A navigation lidar stands on a pole above a driverless truck and must be set level. This plate closes the top of the pole and carries the three levelling screws. The pole's axis is the datum.

- The pole is a steel box section, 40 mm in x by 60 mm in y, with a 3 mm wall.
- Above, at a 30 mm gap, sits the lidar's own plate. Three M6 screws come down from it on a 150 mm circle, one of them at −y. Each ends about 8 mm below the pole's top and is locked from below.
- Lidar weight 0.9 kg. It must not shake while the truck drives or brakes.
- Two cables, 5 and 6 mm, come up inside the pole and must not chafe.
- A spanner must reach the locking points beside the pole.
- 120 a year, indoors.

Three screws on a 150 mm circle set both tilts without rocking, so the plate only has to reach them stiffly. I cut it from 6 mm S235 and weld it to the pole's end.

The three holes are tapped M6 right through. The plate gives one diameter of thread, and a nut under each hole locks the setting. The nearest screw axis stands 45 mm from the pole's wall, which leaves room for a spanner.

A 22 mm hole in the middle, inside the pole's 34 × 54 mm opening, takes a grommet and both cables.

The outline is a rounded six-sided shape that leaves at least 17 mm beyond the screw at −y. It reaches further out on the +x side. All corners are rounded by 12 or 15 mm, because the plate stands free above the truck.

CAD program (CadQuery, mm):

```python
"""Pole plate."""

import math
import cadquery as cq


def sin(degrees):
    return math.sin(math.radians(degrees))


def cos(degrees):
    return math.cos(math.radians(degrees))


def ring(pcd, count, start=0):
    return [(pcd / 2 * cos(start + 360 * k / count), pcd / 2 * sin(start + 360 * k / count)) for k in range(count)]


LEVEL_T = 6
LEVEL_SCREWS = ring(150, 3, -90)
CABLE_WAY = 22

plate = (
    cq.Workplane("XY")
    .polyline([(-20, -92), (20, -92), (102, -5), (78, 62), (-86, 62), (-86, 5)])
    .close()
    .extrude(LEVEL_T)
    .edges("|Z and (not <Y)")
    .fillet(15)
    .edges("|Z and <Y")
    .fillet(12)
    .faces(">Z")
    .workplane(origin=(0, 0, 0))
    .pushPoints(LEVEL_SCREWS)
    .hole(6)
    .pushPoints([(0, 0)])
    .hole(CABLE_WAY)
)

result = plate
```
